A lift on a single round column would swing about it, so an upright rod 90 mm from the column's axis guides a bronze bush, 20.08 mm in bore and 20 long, on the lift's yoke. The rod stands on a 2 mm floor sheet with a 13 mm hole in it, passes through a 20 mm hole in an 8 mm top plate whose upper face is 893 mm above that floor, and must let its foot be set up to 2.5 mm to any side, where the lowered yoke puts it; the bush's middle travels from 27 to 377 mm above the floor. The lid hangs 304 mm from the column, and a person who pushes it sideways at its middle with 50 N when it is up loads the rod with 170 N; the rod runs among chemical vapours in an extracted cabinet, and 40 are needed a year.

The rod has to take a sideways push and wear well against bronze. Hard-chromed shaft of 20 mm, ground to h6, does both and runs in the bush with about 0.08 mm of play. The chrome also protects it in the cabinet, except at the cut ends and in the thread: they are bare steel, and must be greased when the rod is fitted.

The worst push comes with the lift up, when the bush is near the middle of the span: 170 × 377 × 512 / 889 = 37 Nm, or 47 MPa. When the lid comes down to its seat, the bush is only 27 mm above the floor, and there the rod hardly bends.

At 895 mm it reaches 2 mm above the top plate, which holds it by a plain hole. Only the foot is fastened, by an M8 thread 24 deep. The screw can shift in the floor's 13 mm hole, and the foot still covers that hole all round: 6.5 + 2.5 = 9 mm, against a flat face of 9.2 mm radius.

It is cut from stock, chamfered 0.8 and tapped.

The model, in build123d:

```python
"""Guide rod."""

from build123d import *

TUBE = 50
FRAME_BOTTOM = 125
FRAME_TOP = 1062
PLATE = 8
PLATE_Z = FRAME_TOP + PLATE
SHEET = 2  # thickness of the floor sheet
FLOOR_Z = FRAME_BOTTOM + TUBE + SHEET
PILOT = 2
SHAFT_TAPPED = 24
SHAFT_CHAMFER = 0.8
ROD_D = 20


def raised(spots, z):
    return [spot * Pos(0, 0, z) for spot in spots]


HERE = [Location()]


def rod(d, low, high, at=HERE, mode=Mode.ADD):
    with Locations(*raised(at, (low + high) / 2)):
        Cylinder(d / 2, abs(high - low), mode=mode)


def bore(d, low, high, at=HERE):
    rod(d, low, high, at, Mode.SUBTRACT)


length = PLATE_Z + PILOT - FLOOR_Z
with BuildPart() as guide:
    rod(ROD_D, 0, length)
    chamfer(guide.edges().filter_by(GeomType.CIRCLE), SHAFT_CHAMFER)
    bore(8, 0, SHAFT_TAPPED)

result = guide.part
```
